This piece joins top and bottom of a waterproof servo and locates its motor, sensor and gears. 200,000 a year. In mm: x and y from the case's middle, z from the servo's underside.

- Fills the 23 x 12.2 body between seams at z 5.8 and 15.3, sealed to 1 m of water. The upper gasket is 0.95 thick, 0.5 wide, 0.5 inside the edge.
- Motor: x -5.5, face at z 13.9; 10 across, 8 over flats, 12 long, nose 4.
- Sensor: x 5.7, top at z 13.8; 8.4 across, 7.4 over flats, 2.4 high, bush 3. Its body mustn't turn.
- Gear pin: 1 across, x 0.05, foot at z 12.2, 20 N sideways.
- Wheels 9.27 across: one on the pin from z 14.85, one above the sensor from z 15.95, carried here.
- A bearing plate rests at z 18.55; holes 1.1 at x -4.6, y ±3.4.
- Four 1.2 screws pass at x ±10, y ±4.65.

Everything that sets the centres of the first three meshes belongs in one moulding, so a single deck carries the pin's seat and the holes for motor nose and sensor bush. I choose PBT with 30% glass because it hardly swells in water, and injection mould it with 1 mm walls and 0.5 degrees of draft.

The deck is 0.8 mm thick where it is sunk under the lowest wheel. An arc on it carries the wheel above the sensor. The pin sits 0.01 mm tight in a blind hole 2.65 mm deep.

A partition and two ribs hold the motor by its flats. Ribs guide the sensor, and four small beads are crushed 0.05 mm by its flats, which takes out the play it could turn in.

The upper gasket's groove is 0.7 mm deep, for 26% squeeze, and the mould parts at its floor. Four tabs centre the piece above. Two pillars and two pegged posts rise beside the wheels to carry the plate. The screw holes taper from both ends to a 1.3 mm waist.

CAD program (CadQuery, mm):

```python
"""Middle case."""

import math
import cadquery as cq

LENGTH, WIDTH, CORNER_R = 23, 12.2, 0.3
LOWER_SEAM = 5.8
UPPER_SEAM = 15.3
DRAFT = 0.5
WALL = 1
RIB = 0.8
INSIDE_R, FLOOR_R = 0.3, 0.25  # corners of the rooms
FIT = 0.05  # play a side at the tabs and the sensor's ribs, but across the whole width in the holes for nose and bush
OUTPUT_X = 5.7
DECK_UNDER, DECK_TOP = 13.9, 14.7
RIM = 0.45
GASKET_ROOM = 0.7
BULGE = 0.25
LIP_W = 0.45
LIP_H = 0.55
TAB_L, TAB_H, TAB_LEAD = 1, 0.45, 0.15  # four tabs stand above the seam and centre the upper piece
POST_BACK = WIDTH / 2 - WALL - 2 * FIT  # of the posts that reach up into the next piece
UPPER_REBATE = UPPER_SEAM - GASKET_ROOM
SCREW_X, SCREW_Y, POST_R = 10, 4.65, 1.3
SCREW_HOLE = 1.3
WAIST_Z = (LOWER_SEAM + UPPER_SEAM) / 2
SCREWS = [(i * SCREW_X, j * SCREW_Y) for i in (-1, 1) for j in (-1, 1)]
STAGES = [(0.3, 7, 30, 0.8), (0.3, 8, 30, 0.8), (0.3, 8, 30, 1.2), (0.3, 8, 30, 2.7)]
MESH_SET = 0.05  # the gear pin stands this much nearer the sensor's shaft, since the load pushes gear 2 away through its play
GEAR_GAP = 0.3
PIN_PRESS = 0.01
LEAD_IN = 0.25
CENTRES = [module * (pinion + wheel) / 2 for module, pinion, wheel, _ in STAGES]
PIN_X = OUTPUT_X - CENTRES[3] + MESH_SET
MOTOR_X = PIN_X - CENTRES[0]
*WHEEL_Z, PLATE_Z = (DECK_TOP + GEAR_GAP * (k + 0.5) + sum(stage[3] for stage in STAGES[:k]) for k in range(4))
PIN_D = 1
PIN_Z = 12.2
PIN_BOSS_D = 2.6
WHEEL_ROOM_R, WHEEL_ROOM_W = 4.85, 3.6  # the deck's hollow under wheel 1, and where it breaks out at the sides
WHEEL_PAD_R = (1.6, 2.4)  # the arc on the deck that gear 2 rides on
PLATE_T = 0.8
PEG_X = -4.6
PEG_Y = 3.4
PEG_D = 0.9
PEG_POST_D = 1.6
PILLAR_X = (PIN_X + OUTPUT_X) / 2
PILLAR_FACE = [(-1, 4.45), (-0.3, 4.1), (0.3, 4.1), (1, 4.45)]  # its inner side, in the niche between the wheels
MOTOR_FLATS = 8
MOTOR_NOSE_D = 4
MOTOR_RIB_L = 7.5
POT_FLATS = 7.4
POT_H = 2.4
POT_BUSH_D = 3
POT_RIB_X = 1.2
POT_BEAD_R, POT_BEAD_L, POT_CRUSH = 0.25, 1.3, 0.05  # a bead on each rib is crushed by the sensor's flat, so that its body cannot turn
POT_Z = DECK_UNDER - 0.1  # the sensor stands on the board, shut in under the deck
SLOPE = math.tan(math.radians(DRAFT))


def level(z, x=0):
    return cq.Workplane("XY", origin=(x, 0, z))


def turned(x, y, *profile):
    """A round solid on an upright axis, from the (radius, z) points of its profile."""
    return cq.Workplane("XZ", origin=(x, y, 0)).polyline(profile).close().revolve()


def drafted(outline, start, end):
    """An outline raised or sunk from one level to another, with sides that draw in."""
    return (
        cq.Workplane("XY")
        .placeSketch(
            outline(0).moved(cq.Location((0, 0, start))),
            outline(abs(end - start) * SLOPE).moved(cq.Location((0, 0, end))),
        )
        .loft()
    )


def case_outline(inset=0):
    """The outside of the case, or the same drawn in by its draft."""
    return cq.Sketch().rect(LENGTH - 2 * inset, WIDTH - 2 * inset).vertices().fillet(CORNER_R - inset).reset()


def rim_outline():
    """The inner side of the rim."""
    return cq.Sketch().rect(LENGTH - 2 * RIM, WIDTH - 2 * RIM).vertices().fillet(CORNER_R + RIM).reset()


def room_outline(inset=0):
    """The room inside the walls, with a screw post in each corner, or a line that runs inside it."""
    x, y, post = LENGTH / 2 - WALL - inset, WIDTH / 2 - WALL - inset, POST_R + inset
    return (
        cq.Sketch()
        .rect(2 * x, 2 * y)
        .rarray(LENGTH, WIDTH, 2, 2)
        .rect(LENGTH - 2 * (SCREW_X - post), WIDTH - 2 * (SCREW_Y - post), mode="s")
        .reset()
        .vertices("not (<X or >X or <Y or >Y)")
        .fillet(post)
        .reset()
        .vertices("<X or >X or <Y or >Y")
        .fillet(INSIDE_R - inset)
        .reset()
    )


def hollow(mouth, floor):
    """The room of a case piece as a solid, drafted from its mouth and rounded at its floor."""
    return drafted(room_outline, mouth, floor).faces(">Z").edges().fillet(FLOOR_R)


def gasket_groove(seam):
    """The groove under a seam, between the rim and the inner wall."""
    floor = level(seam - GASKET_ROOM)
    inner = floor.placeSketch(room_outline(BULGE)).extrude(GASKET_ROOM)
    return level(seam - GASKET_ROOM).placeSketch(rim_outline()).extrude(GASKET_ROOM).cut(inner)


def seam_tabs(seam):
    """Four tabs with a lead-in, which enter the upper piece's corners between its end walls and its screw posts."""
    x, y, width = LENGTH / 2 - WALL - FIT, SCREW_Y - POST_R - FIT, LIP_W + BULGE - 2 * FIT
    return (
        level(seam - GASKET_ROOM)
        .rarray(2 * x - width, 2 * y - TAB_L, 2, 2)
        .rect(width, TAB_L)
        .extrude(GASKET_ROOM + TAB_H)
        .edges("|Z")
        .fillet(INSIDE_R - FIT)
        .faces(">Z")
        .edges()
        .chamfer(TAB_LEAD)
    )


bottom, top = LOWER_SEAM, UPPER_REBATE
over_board = POT_Z - POT_H

# drafted both ways from the parting line, at the floor of the gasket's groove
case = drafted(case_outline, top, LOWER_SEAM).union(drafted(case_outline, top, UPPER_SEAM))

# the room under the deck, and the gasket's groove round the deck, which is sunk under wheel 1
case = case.cut(hollow(bottom, DECK_UNDER))
case = case.cut(level(top + LIP_H).placeSketch(rim_outline()).extrude(GASKET_ROOM - LIP_H))
case = case.cut(gasket_groove(UPPER_SEAM))
case = case.union(seam_tabs(UPPER_SEAM))
wheel_room = (
    level(DECK_TOP, PIN_X)
    .circle(WHEEL_ROOM_R)
    .extrude(LIP_H)
    .union(level(DECK_TOP, PIN_X).rect(WHEEL_ROOM_W, WIDTH - 2 * WALL).extrude(LIP_H))
)
case = case.cut(wheel_room)

# screw holes, drafted from both ends to a waist
waist, mouth = SCREW_HOLE / 2, SCREW_HOLE / 2 + (top - bottom) / 2 * SLOPE
for x, y in SCREWS:
    case = case.cut(turned(x, y, (0, bottom), (mouth, bottom), (waist, WAIST_Z), (mouth, top), (0, top)))

# motor pocket: a partition on one flat, two ribs on the other
partition = (
    level(DECK_UNDER, MOTOR_X + MOTOR_FLATS / 2 + (RIB + 0.1) / 2)
    .rect(RIB + 0.1, WIDTH - WALL)
    .extrude(over_board - DECK_UNDER, taper=DRAFT)
)
motor_ribs = (
    level(DECK_UNDER, MOTOR_X - MOTOR_FLATS / 2 - (WALL + 0.2) / 2)
    .pushPoints([(0, -MOTOR_FLATS / 4), (0, MOTOR_FLATS / 4)])
    .rect(WALL + 0.2, RIB)
    .extrude(-MOTOR_RIB_L, taper=DRAFT)
)
case = case.union(partition).union(motor_ribs)

# ribs that guide the sensor by its flats, and the crush beads at their roots that grip it
root, reach = WIDTH / 2 - WALL + 0.2, POT_FLATS / 2 + FIT
pot_ribs = (
    level(DECK_UNDER, OUTPUT_X)
    .rarray(2 * POT_RIB_X, root + reach, 2, 2)
    .rect(RIB, root - reach)
    .extrude(over_board - DECK_UNDER, taper=DRAFT)
)
beads = (
    level(DECK_UNDER, OUTPUT_X)
    .rarray(2 * POT_RIB_X, POT_FLATS + 2 * (POT_BEAD_R - POT_CRUSH), 2, 2)
    .circle(POT_BEAD_R)
    .extrude(-POT_BEAD_L, taper=DRAFT)
)
case = case.union(pot_ribs).union(beads)

# lower seat of the gear pin
seat_z, pin_r = WHEEL_Z[0], (PIN_D - PIN_PRESS) / 2
case = case.union(level(PIN_Z - RIB, PIN_X).circle(PIN_BOSS_D / 2).extrude(seat_z - PIN_Z + RIB))
case = case.cut(
    turned(
        PIN_X, 0, (0, PIN_Z), (pin_r, PIN_Z), (pin_r, seat_z - LEAD_IN), (PIN_D / 2 + 0.1, seat_z), (0, seat_z)
    )
)

# two pillars and two posts carry the bearing plate; the posts' pegs keep it in place until the top case is on
pillars = (
    level(top, PILLAR_X)
    .polyline([*PILLAR_FACE, (PILLAR_FACE[-1][0], POST_BACK), (PILLAR_FACE[0][0], POST_BACK)])
    .close()
    .extrude(PLATE_Z - top, taper=DRAFT)
)
posts = (
    level(top, PEG_X)
    .pushPoints([(0, -PEG_Y), (0, PEG_Y)])
    .circle(PEG_POST_D / 2)
    .extrude(PLATE_Z - top, taper=DRAFT)
)
pegs = (
    level(PLATE_Z, PEG_X)
    .pushPoints([(0, -PEG_Y), (0, PEG_Y)])
    .circle(PEG_D / 2)
    .extrude(PLATE_T + LEAD_IN)
    .faces(">Z")
    .edges()
    .chamfer(LEAD_IN)
)
case = case.union(pillars).union(pillars.mirror("XZ")).union(posts).union(pegs)

# arc that carries gear 2, open toward wheel 1
inner, outer = WHEEL_PAD_R
end = math.radians(100)
(xi, yi), (xo, yo) = ((r * math.cos(end), r * math.sin(end)) for r in WHEEL_PAD_R)
wheel_pad = (
    level(DECK_TOP, OUTPUT_X)
    .moveTo(xo, -yo)
    .threePointArc((outer, 0), (xo, yo))
    .tangentArcPoint((xi, yi), relative=False)
    .threePointArc((inner, 0), (xi, -yi))
    .tangentArcPoint((xo, -yo), relative=False)
    .close()
    .extrude(WHEEL_Z[1] - DECK_TOP)
)
case = case.union(wheel_pad)

# holes that centre the motor's nose and the sensor's bush
for x, d in ((MOTOR_X, MOTOR_NOSE_D), (OUTPUT_X, POT_BUSH_D)):
    r = (d + FIT) / 2
    case = case.cut(
        turned(
            x, 0, (0, DECK_UNDER), (r + 0.2, DECK_UNDER), (r, DECK_UNDER + 0.2), (r, top + LIP_H), (0, top + LIP_H)
        )
    )

result = case
```
